A robot's supply leads enter at the rear of its base. This box joins the base to a plate that carries the plugs, and holds a small battery board on top.

Datum: centre of the opening in the base's rear face, 65 above the base's underside; X across, Y up, Z out; mm.
- Base: opening 152 × 88, centred; four M6 threads at (±86, ±45). The box is bedded on it in silicone sealant.
- Plug plate, 222 × 160, on a gasket: six M5 screws at (±104.5, ±55), (0, 71.5) and (0, −73.5). Its inserts stand 8 behind it, and the leads need 45 more to bend.
- Top, at Y = 78: battery cover 140 × 68 on a gasket, centred at Z = 36, with M4 screws at X ±63, Z 9 and 63. Board: M3 at X ±47, Z 12 and 60. Its 4.5 mm lead enters at X −58, Z 36.
- IP54, dust and splashes; the screw holes must not leak.
- 300 a year.

The box is a deep tray with a window in its back and threads in two directions. At 300 a year I sand cast it in A356 over one core, then mill rim, back and top.

Inserts, lead bends and floor add up to about 63 mm, so 72 mm of depth leaves some room. The walls are 11 mm, because the plate's M5 threads run down the middle of them with 3 mm of metal on each side.

The top wall is 4 mm thicker. After machining it is 14 mm, and the cover's M4 holes, drilled about 12 mm deep, stay blind. Only the 8 mm lead hole goes through, and it lies under the cover.

The back window is 140 × 88 mm, which leaves metal beside it for the four M6 screws. Their seats are spot-faced to 8 mm on the cast floor. Outside and inside taper by 1.5° so that pattern and core draw.

CAD program (FreeCAD, mm):

```python
"""Connector box."""

import math

import FreeCAD as App
import Part
from FreeCAD import Vector

STOCK = 3  # machining stock on castings
DRAFT = 1.5
PITCH = {3: 0.5, 4: 0.7, 5: 0.8, 6: 1, 8: 1.25, 10: 1.5, 12: 1.75, 16: 2, 20: 2.5}
TAP_DRILL = {3: 2.5, 4: 3.3, 5: 4.2, 6: 5, 8: 6.8, 10: 8.5, 12: 10.2, 16: 14, 20: 17.5}
CLEARANCE = {3: 3.4, 4: 4.5, 5: 5.5, 6: 6.6, 8: 9, 10: 11, 12: 13.5, 16: 18}
ALONG_Y = App.Rotation(Vector(1, 0, 0), -90)


def grid(x, y, centre=(0, 0)):
    return tuple((centre[0] + i * x / 2, centre[1] + j * y / 2) for i, j in ((1, 1), (-1, 1), (-1, -1), (1, -1)))


BOX_W, BOX_H, BOX_DEPTH, BOX_WALL, BOX_FLOOR, BOX_R, BOX_WINDOW = 220, 158, 72, 11, 8, 14, (140, 88)
BOX_ROOF = 4  # the top wall is so much thicker, which keeps the cover's screw holes blind
# Screws: thread size and points
BOX_SCREWS = 6, grid(172, 90)
PLATE_SCREWS = 5, grid(BOX_W - BOX_WALL, 110) + ((0, (BOX_H - BOX_WALL - BOX_ROOF) / 2), (0, (BOX_WALL - BOX_H) / 2))
BOX_TOP = App.Placement(Vector(0, BOX_H / 2 - 1, BOX_DEPTH / 2), ALONG_Y)  # machined top of the box
BATTERY_COVER_SCREWS = 4, grid(126, 54)
BOARD_SCREWS, BOARD_WIRE_HOLE = (3, grid(94, 48)), ((-58, 0), 8)


def rod(d, low, high):
    """A cylinder along Z."""
    return Part.makeCylinder(d / 2, high - low, Vector(0, 0, low))


def placed(tool, points, frame):
    """Copies of a tool at points in the XY plane of a frame."""
    return [tool.translated(Vector(x, y, 0)).transformed(frame.toMatrix()) for x, y in points]


def tapped(screws, depth, frame):
    """Blind tapped holes that enter a frame's XY plane from above."""
    m, points = screws
    tool = rod(m, -depth, 0.5).fuse(rod(TAP_DRILL[m], -depth - 3 * PITCH[m], 0.5))
    return placed(tool, points, frame)


def oblong(width, height, corner, at, z):
    """The wire of a rounded rectangle at the level z."""
    x, y = width / 2 - corner, height / 2 - corner
    arcs = [
        Part.makeCircle(corner, Vector(at[0] + i * x, at[1] + j * y, z), Vector(0, 0, 1), angle, angle + 90)
        for i, j, angle in ((1, 1, 0), (-1, 1, 90), (-1, -1, 180), (1, -1, 270))
    ]
    edges = []
    for arc, following in zip(arcs, arcs[1:] + arcs[:1]):
        edges += [arc, Part.makeLine(arc.Vertexes[-1].Point, following.Vertexes[0].Point)]
    return Part.Wire(edges)


def prism(width, height, corner, at, start, end):
    """A rounded rectangle, extruded from the level start to end and drafted on the way."""
    inset = abs(end - start) * math.tan(math.radians(DRAFT))
    wide = oblong(width, height, corner, at, start)
    narrow = oblong(width - 2 * inset, height - 2 * inset, corner - inset, at, end)
    return Part.makeLoft([narrow, wide], True, True)


# Casting, machined at the back, front and top
outside = prism(BOX_W, BOX_H + STOCK, BOX_R, (0, STOCK / 2), BOX_DEPTH + STOCK, -STOCK)
machined = Part.makeBox(BOX_W + 20, BOX_H + 19, BOX_DEPTH, Vector(-BOX_W / 2 - 10, -BOX_H / 2 - 20, 0))
part = outside.common(machined)

# Room, with a rounded floor edge, and the window through the floor
room = prism(
    BOX_W - 2 * BOX_WALL,
    BOX_H - 2 * BOX_WALL - BOX_ROOF,
    8,
    (0, -BOX_ROOF / 2),
    BOX_DEPTH + STOCK + 1,
    BOX_FLOOR + 2,
)
room = room.makeFillet(2, [e for e in room.Edges if abs(e.CenterOfMass.z - BOX_FLOOR - 2) < 0.01])
window = prism(*BOX_WINDOW, 12, (0, 0), BOX_FLOOR + 3, -STOCK - 1)
part = part.cut(room).cut(window)

# Holes
floor = App.Placement(Vector(0, 0, BOX_FLOOR), App.Rotation())
front = App.Placement(Vector(0, 0, BOX_DEPTH), App.Rotation())
base_hole = rod(CLEARANCE[BOX_SCREWS[0]], -BOX_FLOOR - 0.5, 0.5).fuse(rod(14, 0, 3.5))  # with a spot face
wire_hole = rod(BOARD_WIRE_HOLE[1], -(BOX_WALL + BOX_ROOF + 1) - 0.5, 0.5)

BOX_HOLES = {
    "base": placed(base_hole, BOX_SCREWS[1], floor),
    "plate": tapped(PLATE_SCREWS, 10, front),
    "cover": tapped(BATTERY_COVER_SCREWS, 10, BOX_TOP),
    "board": tapped(BOARD_SCREWS, 9, BOX_TOP),
    "wire": placed(wire_hole, BOARD_WIRE_HOLE[:1], BOX_TOP),
}
for holes in BOX_HOLES.values():
    part = part.cut(holes)

result = part
Part.show(result)
```
